- Datum: lower rim of a 345 x 335 mm steel pan, rear left corner seen from behind; x right, y forward.
- The part closes the underside of this pan, the chassis of a 6 kg bench dispenser, and must come off for service.
- The pan's side lips are flat from 3 mm inside the outer edges. They have M3 threads at x 12 and 333, y 25, 167.5 and 310.
- Rubber feet, 15 mm across, sit under the four corner threads and carry the machine.
- A pump block, 59 mm wide and centred on x 282.5, reaches forward to y 15 and hangs 0.5 mm below the rim.
- The pump's set screw faces down at x 282.5 and travels from y 21 to 47. A 2 mm hexagon key must reach it with the plate fitted.
- Mass at most 1.5 kg. 400 a year.

A flat laser-cut blank is enough, because the plate carries almost no bending. Each foot takes 6 x 9.81 / 4 = 15 N and sits directly under a lip of the pan. The plate is 1.5 mm steel, powder-coated, and weighs 0.111 m² x 1.5 x 7.85 = 1.3 kg.

It measures 339 x 331 mm. The 3 mm inset at each side keeps it off the pan's bend radius, so it lies on the flat of the lips.

Six 3.4 mm holes take the M3 screws, four of them through the feet.

A notch 61 mm wide runs in to y 16 and clears the pump block by 1 mm at the sides and front. Without it the block, which hangs 0.5 mm below the rim, would hold the plate off its seat. From the notch a 6 mm slot runs on to y 50, so the key reaches the set screw at any point of its travel.

The model, in FreeCAD:

```python
"""Bottom plate. x and y as in the brief; z = 0 is the plate's underside, and the pan's rim rests at z = 1.5."""

import FreeCAD as App
import Part
from FreeCAD import Vector

SHEET = 1.5
M3_CLEAR = 3.4
BASE_W = 345
BASE_D = 335
FOOT_X = 12
FOOT_Y = 25
BOTTOM_INSET = 3
FEET = [(x, y) for x in (FOOT_X, BASE_W - FOOT_X) for y in (FOOT_Y, BASE_D - FOOT_Y)]
BOTTOM_SCREWS = [(x, BASE_D / 2) for x, _ in FEET[::2]]
PUMP_X = 282.5
PUMP_Y = -1
BLOCK_W = 59
BLOCK_T = 16
SHANK_L = 12
STROKE = 26


def holes(d, depth, places):
    return [Part.makeCylinder(d / 2, depth, Vector(x, y, 0)) for x, y in places]


def span(x0, x1, y0, y1, radius=0):
    """A rectangle by its edges."""
    box = Part.makeBox(x1 - x0, y1 - y0, SHEET, Vector(x0, y0, 0))
    if radius:
        upright = [e for e in box.Edges if e.BoundBox.ZLength > SHEET / 2]
        box = box.makeFillet(radius, upright)
    return box


plate = span(BOTTOM_INSET, BASE_W - BOTTOM_INSET, 2, BASE_D - 2, 3)
plate = plate.cut(span(PUMP_X - BLOCK_W / 2 - 1, PUMP_X + BLOCK_W / 2 + 1,
                       PUMP_Y - BLOCK_T - 1, PUMP_Y + BLOCK_T + 1, 1))

# a key reaches the piston's set screw
key_y = PUMP_Y + BLOCK_T + SHANK_L / 2 + STROKE
plate = plate.cut(span(PUMP_X - 3, PUMP_X + 3, PUMP_Y, key_y))
plate = plate.cut(Part.makeCylinder(3, SHEET, Vector(PUMP_X, key_y, 0)))

for hole in holes(M3_CLEAR, SHEET, FEET + BOTTOM_SCREWS):
    plate = plate.cut(hole)

result = plate.removeSplitter()
Part.show(result)
```
